An electrical box has a side-hung door, held open by a slotted stay. This part carries the stay's fixed pin inside the box. Heights are from the top of the box's floor, distances from the inside of its front wall.

- The pin is a shoulder screw with 9 mm of M6 thread. Its shoulder seats at height 21.5, with its axis upright and 7.5 from the wall.
- The wall below the door opening is only 20 high, and the stay must slide out over it.
- A push of 90 N at the open door's edge, 506 from the hinge, becomes about 930 N in the stay, whose line then passes 49 from the hinge. It acts level, 2 mm above the seat.
- Floor and wall are stainless sheet, 2 and 1.5 thick.
- Room: 60 along the wall, 25 away from it.
- The box is dry inside. 25 a year.

The pin needs a firm seat just above the wall's edge, so I stand a solid block in the corner between floor and wall and weld it to both. It is a 21.5 length of 30 x 15 flat bar in 316L, which welds to the stainless box without a change of metal. The 15 side puts the pin's axis 7.5 from the wall when the hole is central, so the block needs no offset.

The 930 N acts 23.5 above the floor, a moment of 21.9 N m. Across the weaker way the section has 30 × 15² / 6 = 1,125 mm³, so the stress is about 19 MPa, even if the wall weld gave no help.

The M6 thread runs right through. That is simpler than a blind hole, and gives the screw more than its 9 mm. Sawing and tapping give it all its form.

The part in OpenSCAD (millimetres):

```openscad
// Box block. Origin on the pin's axis, in its seat: the box's floor lies at z = -21.5, and x runs along the wall.

$fn = 96;

SHEET = 1.5;
STOUT = 2;
FRAME_Z = 886;
BOX_DOOR_UP = 12;
STAY_BLOCK = [30, 15];
STAY_PAD = 10;
BOX_STAY_Z = FRAME_Z + BOX_DOOR_UP + SHEET + STAY_PAD;
eps = 0.01;

module stay_block(height, length = STAY_BLOCK[0]) {
    difference() {
        translate([-length / 2, -STAY_BLOCK[1] / 2, -height])
            cube([length, STAY_BLOCK[1], height]);
        translate([0, 0, -height - eps])
            cylinder(d = 6, h = height + 2 * eps);  // M6
    }
}

stay_block(BOX_STAY_Z - FRAME_Z - STOUT);
```
